Design the outermost can of the fixed electrode in a variable vacuum capacitor, 1,000 a year. It sits on a copper stem whose end is a cone, 28 mm across at the base, 24 mm at the top and 4.2 mm high; nine smaller cans nest on this one, the next floor starting 0.4 mm above the cone's base with a 0.05 mm joint beneath it, so up to 60 A at 13.56 MHz reaches all ten by way of this one. Its wall stands between two moving cans, one with a 74.4 mm bore and one 71.4 mm outside, which reach down to 6 mm above the cone's base, can sit 0.06 mm off centre, and must overlap it by 19 mm without touching. Between them and this part there is up to 10 kV peak, whose pull tries to make the wall oval, and the mean field across a gap may be 20 kV/mm at most.

Between the two moving cans there is a radial space of (74.4 - 71.4) / 2 = 1.5 mm. A 0.3 mm wall, 73.2 mm outside, leaves 0.6 mm on each side. With the moving cans 0.06 mm off centre the field is 10 / 0.54 = 18.5 kV/mm. A 0.5 mm wall would leave 0.44 mm and 23 kV/mm, over the limit.

The can is 24.95 mm high, which gives the 19 mm overlap. Its two gaps add 0.0556 × (36.9 + 36.0) × 19 / 0.6 = 128 pF.

The raised centre fits the stem's cone, so it centres the can and gives the braze a conical face to hold it by. At 13.56 MHz the current keeps to the outer 0.02 mm or so of the copper: it crosses the braze only around the cone's base, then runs out under the floor and over the wall and rim to the smaller cans. The braze must therefore show an unbroken fillet around the cone's base. Around it the floor is flat, to be brazed to the next floor over foil. Joined like that, the floors act as one thick plate and help hold the wall round.

I use oxygen-free copper, drawn and ironed from a laser-cut blank, with 1 mm corner radii on the inner face for drawing. The rim is rounded at 0.12 mm, because a sharp one would start an arc. The centre hole is 21 mm.

CAD program (FreeCAD, mm):

```python
"""Fixed can A. z = 0 is the underside of its floor, 0.05 mm above the base of the stem's cone; sizes named _AT are measured from the capacitor's fixed end."""

import math
import FreeCAD as App
import Part
from FreeCAD import Vector

PLATE_D = 75
PLATE_AT = 52.5
CAN_WALL = 0.3
CAN_R = 1
RIM_R = 0.12
GAP = 0.6
NEST_D, NEST_TOP_D, NEST_H = 28, 24, 4.2  # the cans centre each other on this cone
FLOOR_GAP = 0.05  # braze foil joins the floors into one plate, which keeps the walls round against the field's pull
NEST_PITCH, NEST_SLOPE = CAN_WALL + FLOOR_GAP, 2 * NEST_H / (NEST_D - NEST_TOP_D)
NEST_STEP = (CAN_WALL * math.hypot(1, NEST_SLOPE) - NEST_PITCH) / NEST_SLOPE  # in radius, from each cone to the one that lies on it
CAN_HOLE = 21
FIXED_CANS_AT, FIXED_RIM_AT, MOVING_RIM_AT = 21, 46, 27


def mandrel(corners, out=0):
    """The inside line of a formed piece, from its centre hole to its mouth, or the line that lies out from it."""
    points = [Vector(c[0], 0, c[1]) for c in corners]
    ways = [(b - a).normalize() for a, b in zip(points, points[1:])]
    outward = [Vector(0, 1, 0).cross(w) for w in ways]
    edges = []
    start = points[0] + outward[0] * out
    for i in range(1, len(points) - 1):
        u, v, radius = ways[i - 1], ways[i], corners[i][2]
        inward = (v - u).normalize()
        centre = points[i] + inward * (radius / math.cos(u.getAngle(v) / 2))
        side = 1 if outward[i - 1].dot(inward) < 0 else -1  # -1 where the bend's centre is on the outside
        r = radius + side * out
        arc_start = centre + outward[i - 1] * (side * r)
        arc_end = centre + outward[i] * (side * r)
        edges.append(Part.LineSegment(start, arc_start).toShape())
        edges.append(Part.Arc(arc_start, centre - inward * r, arc_end).toShape())
        start = arc_end
    end = points[-1] + outward[-1] * out
    edges.append(Part.LineSegment(start, end).toShape())
    return edges, points[0] + outward[0] * out, end


def sheet_section(corners, wall):
    inside, inside_hole, inside_mouth = mandrel(corners)
    outside, outside_hole, outside_mouth = mandrel(corners, wall)
    mouth = Part.LineSegment(inside_mouth, outside_mouth).toShape()
    hole = Part.LineSegment(outside_hole, inside_hole).toShape()
    return Part.Face(Part.Wire(inside + [mouth] + outside[::-1] + [hole]))


def can_d(k):
    """Outside diameter of the k-th can from the outside; even ones move, odd ones are fixed."""
    return PLATE_D - 2 * k * (CAN_WALL + GAP)


def can_at(k):
    rise = FLOOR_GAP + k // 2 * NEST_PITCH
    return FIXED_CANS_AT + rise if k % 2 else PLATE_AT - rise


def can_line(k):
    height = FIXED_RIM_AT - can_at(k) if k % 2 else can_at(k) - MOVING_RIM_AT
    r, top = can_d(k) / 2 - CAN_WALL, CAN_WALL + NEST_H + NEST_STEP * NEST_SLOPE
    crown, foot = NEST_TOP_D / 2 + k // 2 * NEST_STEP, NEST_D / 2 + (k // 2 + 1) * NEST_STEP
    return [(CAN_HOLE / 2, top), (crown, top, CAN_R), (foot, CAN_WALL, CAN_R), (r, CAN_WALL, CAN_R), (r, height)]


k = 1

line = can_line(k)
can = sheet_section(line, CAN_WALL).revolve(Vector(0, 0, 0), Vector(0, 0, 1), 360)
rim = [e for e in can.Edges if e.BoundBox.ZMin > line[-1][1] - 0.01]
can = can.makeFillet(RIM_R, rim)  # a sharp rim would start an arc

result = can
Part.show(result)
```
